- Presses a flat heater, 216 × 82, evenly against the outside of an oven chamber's wall, so that its heat goes into the wall.
- Two M4 studs come through the heater at x = ±52 from its centre. They end 12.3 above the heater's face.
- On one heater of the eight, an aluminium bar 3 thick lies under the part, so only 9.3 of stud is left there.
- Each stud takes a washer of 0.8 and two nuts of 3.2, tightened with a socket.
- Live terminals stand on ceramic bushes, 12 across, at x = ±97.5. Stay 10 clear of the bushes.
- Steady heat of about 270 °C for years, in dry air; the pressure must not relax.
- 8 per oven, 2,000 ovens: 16,000 a year.

Two studs 104 mm apart must press a long heater, so the part between them has to be stiff, yet the studs are short. On the heater with the bar, washer and nuts take 7.2 of the 9.3 mm, which leaves 2.1 mm for the part.

I therefore fold 1 mm sheet into a channel 36 wide and 8 high, with its flanges pointing away from the heater. Its second moment of area is about 220 mm⁴, against 3 for the flat strip. A flat bar as stiff would be 4.2 mm thick, and the second nut would run off the stud. The nuts sit between the flanges, with room for a socket.

At 160 mm long it reaches 28 mm past each stud and stops 11.5 mm short of the terminals' bushes. The 5 mm holes give the studs 0.5 mm all round.

Stainless 304 keeps enough strength at 270 °C and needs no coating; zinc would not last there. Laser cutting and two bends need no special tool.

The model, in build123d:

```python
"""Heater brace."""

from build123d import *

HEATER_STUDS, STUD_HOLE, BRACE_HOLE = 104, 6.5, 5  # the studs' pitch, and their holes in the heater and in the brace
BRACE_T = 1
BRACE_L = 160
BRACE_W = 36
BRACE_H = 8


def grid(dx, dy, nx=2, ny=2):
    return [Pos(dx * (i - (nx - 1) / 2), dy * (j - (ny - 1) / 2)) for j in range(ny) for i in range(nx)]


def bent(points, t, r=None):
    """Section of folded sheet: the points follow one face, the metal lies to their left, r is the inside radius."""
    r = r or t
    line = [Vector(p) for p in points]
    ways = [(b - a).normalized() for a, b in zip(line, line[1:])]
    lefts = [Vector(-way.Y, way.X) for way in ways]
    other = [p + (a + b) * (t / (1 + a.dot(b))) for p, a, b in zip(line, lefts[:1] + lefts, lefts + lefts[-1:])]
    with BuildSketch() as section:
        Polygon(*line, *other[::-1], align=None)
        for k in range(1, len(line) - 1):
            outer, inner = (line[k], other[k]) if ways[k - 1].cross(ways[k]).Z > 0 else (other[k], line[k])
            fillet(section.vertices().sort_by_distance(outer)[0], r + t)
            fillet(section.vertices().sort_by_distance(inner)[0], r)
    return section.sketch


STUD_HOLES = (STUD_HOLE, grid(HEATER_STUDS, 0, 2, 1))

with BuildPart() as brace:
    section = bent([(-BRACE_W / 2, BRACE_H), (-BRACE_W / 2, 0), (BRACE_W / 2, 0), (BRACE_W / 2, BRACE_H)], BRACE_T)
    extrude(Plane.YZ * section, BRACE_L / 2, both=True)
    with Locations(*STUD_HOLES[1]):
        Hole(BRACE_HOLE / 2)

result = brace.part
```
